A toddler of 1 to 3 years sits astride this part and pushes along the floor with both feet. Datum: the top of the frame above the rear axle; y forward, x sideways, in mm.

- Frame: top edge 30 wide, its corners rounded 2, flat from y = 80 to 270 and 213 above the floor. M6 nuts lie 25 below it at y = 95 and 160, for bought screws with flat heads 17 across and 2 high.
- Backrest: 118 wide and 18 thick, standing on this part with its base centred at y = 67 and leaning back 10 degrees. M4 countersunk screws at x = ±25.5 and 8 mm dowels at x = ±40 enter it from below, along the lean.
- Handle post: begins at y = 300.
- Sitting height 200 to 260 above the floor.
- Load: 490 N at y = 125, up to 50 off centre; 200 N rearward on the backrest.
- Bare legs rub its edges.
- Quantity: 30,000 a year.

The rider's weight can fall well outside a narrow frame, so the screws and the overhang decide this part. It is 15 mm plywood, routed on both faces and varnished, which puts the top at 228 mm.

With 490 N at 50 mm off centre, the board levers over the frame's edge: 490 x 37/13, shared by two screws, is about 700 N each. Under a 17 mm head that is 3.6 MPa, which plywood carries. The head recesses are 18 mm wide and 2.5 mm deep, so the 2 mm heads lie below the surface.

The outline is 143 mm wide at the hips, then narrows to 60 mm at the nose to let the thighs swing. It runs from y = 35 to 240, which leaves about 60 mm before the post. Edges are rounded 3 mm for bare legs.

The four backrest holes are drilled at 10 degrees in a jig. The two countersinks follow their screws, so the heads seat squarely.

CAD program (CadQuery, mm):

```python
"""Seat."""

from math import radians, tan
import cadquery as cq

SEAT_W = 143
SEAT_T = 15
SEAT_EDGE = 3
SEAT_Y, SEAT_L = 35, 205
SEAT_HIP, SEAT_WAIST, SEAT_NOSE_W = 90, 150, 60
SEAT_RADII = (32, 70, 70, 26)  # rear corner, hip, waist, nose
SEAT_SCREWS_Y, SEAT_SCREW_SINK = (95, 160), 2.5  # behind and ahead of the rider's weight
BACK_LEAN = 10
BACK_NUTS_X = (-25.5, 25.5)
BACK_Y = 67
BACK_SCREW_SINK = 1
BACK_DOWELS_X = (-40, 40)
M4_CLEAR = 4.5
M4_HEAD = 9
M6_CLEAR = 6.6
FLAT_HEAD_SEAT = 18
BACK_DOWEL_D = 8
GLUE_PLAY = 0.1


def lean(height, angle):
    return height * tan(radians(angle))


def under_back(xs):
    """The mouths under the seat of the holes that lead up into the backrest; z points out of them."""
    plane = cq.Plane(
        origin=(0, BACK_Y - SEAT_Y + lean(SEAT_T, BACK_LEAN), 0),
        xDir=(1, 0, 0),
        normal=(0, lean(1, BACK_LEAN), -1),
    )
    return cq.Workplane(plane).pushPoints([(x, 0) for x in xs])


def seat_outline():
    """From the middle of the rear edge, on the underside."""
    half = [(SEAT_W / 2, 0), (SEAT_W / 2, SEAT_HIP), (SEAT_NOSE_W / 2, SEAT_WAIST), (SEAT_NOSE_W / 2, SEAT_L)]
    return cq.Workplane("XY").polyline([*half, *[(-x, y) for x, y in reversed(half)]]).close()


seat = seat_outline().extrude(SEAT_T)
for y, r in zip((0, SEAT_HIP, SEAT_WAIST, SEAT_L), SEAT_RADII):
    seat = seat.edges("|Z").filter(lambda e: abs(e.Center().y - y) < 0.01).fillet(r)

seat = (
    seat.faces("|Z")
    .edges()
    .fillet(SEAT_EDGE)
    .faces(">Z")
    .workplane(origin=(0, 0, 0))
    .pushPoints([(0, y - SEAT_Y) for y in SEAT_SCREWS_Y])
    .cboreHole(M6_CLEAR, FLAT_HEAD_SEAT, SEAT_SCREW_SINK)
)

dowels = under_back(BACK_DOWELS_X).circle((BACK_DOWEL_D + GLUE_PLAY) / 2).extrude(2 * SEAT_T, both=True)

# countersunk screw, its head kept clear out through the underside
shank_r, head_r = M4_CLEAR / 2, M4_HEAD / 2 + 2 * BACK_SCREW_SINK
screw = (
    cq.Workplane("XZ")
    .polyline(
        [
            (0, SEAT_T),
            (head_r, SEAT_T),
            (head_r, 0),
            (shank_r, shank_r - head_r),
            (shank_r, -2 * SEAT_T),
            (0, -2 * SEAT_T),
        ]
    )
    .close()
    .revolve()
    .translate((0, 0, BACK_SCREW_SINK))
    .val()
)
screws = under_back(BACK_NUTS_X).eachpoint(lambda loc: screw.moved(loc), True)

result = seat.cut(dowels).cut(screws)
```
